We need an insulator that shuts four loose contact pins into a plug's front housing and keeps them apart at 500 V, with 8 mm of surface between poles. Measure rearward from the housing's floor, on which it lies.

The pins stand 90° apart on a 25 mm circle. Their 10 mm hexagon heads run from 4 to 30 mm, on bosses 10.4 mm across. One flat faces outward and takes two screws with 8 mm heads, at 17.5 and 26, tightened at 1.2 N m. Cores enter from behind into 4.5 mm bores at 11 mm radius.

The housing's bore is 57.4 mm for 13 mm, with four windows at 45°, 8.7 mm wide, ending at 10.75. The grip has a ledge at 18, from 29 to 30.6 mm radius. Plugging pushes the pins rearward with 150 N in all. It must stay on when the grip is off. Yearly need: 50,000.

One moulding in flame-retardant PA6 does it, shaped so that everything draws along the axis without slides. Each head gets a hexagonal chamber, 10.2 mm across flats at the rear and opening forward with 0.6° of draft. A radial slot 8.4 mm wide lets the screws in. At the front the chambers are 5.6 mm apart; with the 4 mm bosses on both sides the path is 13.6 mm.

The walls are 1.8 mm thick, tied by a central tube. The slots' side walls run out into eight feet that stop 0.15 mm short of the grip's ledge. Four hooks snap into the windows with 0.25 mm of play, so the feet take the 150 N before the hooks do. Snapping in bends them 0.8 mm over about 7.5, a strain near 1.5 x 1.4 x 0.8 / 7.5² = 3%.

Funnels in the rear wall guide the strands into the bores.

The part in CadQuery (millimetres):

```python
"""Contact carrier. z = 0 is its front face, on the housing's floor; rearward is -z."""

import math
import cadquery as cq

DRAFT, SHUT_DRAFT = 0.6, 4  # degrees: on walls, and on edges where the halves of a mould shut on each other
PLAY = 0.2  # between moulded pieces
PIN_CIRCLE = 25
POLES = 4
SPIGOT_D = 64
SPIGOT_BORE = 57.4
SPIGOT_L = 13
BOSS_H = 4
HEAD_AF, HEAD_L = 10, 26
WIRE_D = 4.5
WIRE_OFFSET = 1.5
CARRIER_WALL, PLATE_T, SLOT_W, GUARD_R = 1.8, 2.5, 8.4, 22
CARRIER_R, FOOT_R = SPIGOT_BORE / 2 - PLAY, 30.2  # its plate, and the feet that stand on the grip's ledge
END_PLAY = 0.15
CHAMBER_Z, INSTEP_Z = -BOSS_H - HEAD_L - END_PLAY, -SPIGOT_L - 0.5
HOOK_W = 9
HOOK_T = 1.2
HOOK_Z = -10.5
HOOK_RAMP = 3
BARB = 0.8
LEDGE_Z = -18


def lean(length, angle=DRAFT):
    """How far a drafted face leans over this length."""
    return length * math.tan(math.radians(angle))


def turned(points):
    """A body of revolution from (radius, z) corners."""
    return cq.Workplane("XZ").polyline(points).close().revolve(360, (0, 0, 0), (0, 1, 0))


def chamber_section(grow):
    """The corners of one hexagonal chamber with its screw slot, grown by a wall."""
    x, flat, slot = PIN_CIRCLE / 2, HEAD_AF / 2 + PLAY / 2 + grow, SLOT_W / 2 + grow
    half = [
        (SPIGOT_D / 2, slot),
        (x + 2 * flat - slot * math.sqrt(3), slot),  # where the slot meets the hexagon
        (x, 2 * flat / math.sqrt(3)),
        (x - flat, flat / math.sqrt(3)),
    ]
    return half + [(px, -py) for px, py in reversed(half)]


def chambers(grow, z0, z1):
    """The four hexagonal chambers with their screw slots, grown by a wall and drafted toward the front."""
    one = (
        cq.Workplane("XY", origin=(0, 0, z0))
        .polyline(chamber_section(grow))
        .close()
        .workplane(offset=z1 - z0)
        .polyline(chamber_section(grow + lean(z1 - z0)))
        .close()
        .loft(ruled=True)
    )
    room = one
    for i in range(1, POLES):
        room = room.union(one.rotate((0, 0, 0), (0, 0, 1), i * 360 / POLES))
    return room


def hook_zones():
    """Where the carrier's hooks stand: between the poles."""
    return (
        cq.Workplane("XY")
        .polarArray(SPIGOT_BORE / 2, 180 / POLES, 360, POLES)
        .rect(HOOK_W, HOOK_W)
        .extrude(HOOK_Z, taper=SHUT_DRAFT)
    )


def chamber_outline():
    """What bounds the chambers' side walls: their edges lean out to the feet, and in again behind them."""
    sole, rear = LEDGE_Z + END_PLAY, CHAMBER_Z - CARRIER_WALL
    return turned([
        (0, 0),
        (CARRIER_R - lean(-INSTEP_Z, SHUT_DRAFT), 0),
        (CARRIER_R, INSTEP_Z),
        (FOOT_R + lean(INSTEP_Z - sole, SHUT_DRAFT), INSTEP_Z),
        (FOOT_R, sole),
        (CARRIER_R - 1.5, sole),
        (GUARD_R, rear),
        (0, rear),
    ])


def over_feet():
    """The room in front of the carrier's feet, for which its plate is cut back."""
    return (
        cq.Workplane("XY")
        .polarArray(FOOT_R, 0, 360, POLES)
        .rect(SLOT_W + 2 * CARRIER_WALL, SLOT_W + 4 * CARRIER_WALL)
        .extrude(INSTEP_Z, taper=SHUT_DRAFT)
        .cut(chamber_outline())
    )


rim, tube = CARRIER_R, (PIN_CIRCLE - HEAD_AF) / 2 - 0.5
rear = CHAMBER_Z - CARRIER_WALL

# Plate with snap hooks, which hold the carrier while the plug is open
hooks = hook_zones().intersect(turned([
    (rim - HOOK_T - 1, -PLATE_T),
    (rim, -PLATE_T),
    (rim + 0.1, HOOK_Z + HOOK_RAMP),
    (rim + PLAY + BARB, HOOK_Z + 0.6),
    (rim + PLAY + BARB, HOOK_Z),
    (rim - HOOK_T, HOOK_Z),
    (rim - HOOK_T - 0.2, -PLATE_T - 0.8),
]))
carrier = cq.Workplane("XY").circle(rim).extrude(-PLATE_T).union(hooks).cut(over_feet())

# Chambers, whose side walls end in feet that pass the plugging force to the grip
carrier = carrier.union(chambers(CARRIER_WALL, rear, -PLATE_T).intersect(chamber_outline()))

# A tube ties them together
length = CARRIER_WALL - CHAMBER_Z - PLATE_T
carrier = carrier.union(turned([
    (tube - 1.6, rear),
    (tube, rear),
    (tube + lean(length), -PLATE_T),
    (tube - 1.6 - lean(length), -PLATE_T),
]))
carrier = carrier.cut(chambers(0, CHAMBER_Z, 0))

# Funnels for the cores
funnel = cq.Solid.makeCone(WIRE_D / 2 + 1.3, WIRE_D / 2 + 0.1, CARRIER_WALL)
funnels = (
    cq.Workplane("XY", origin=(0, 0, rear))
    .polarArray(PIN_CIRCLE / 2 - WIRE_OFFSET, 0, 360, POLES)
    .eachpoint(lambda loc: funnel.moved(loc), True)
)
carrier = carrier.cut(funnels)

result = carrier
```
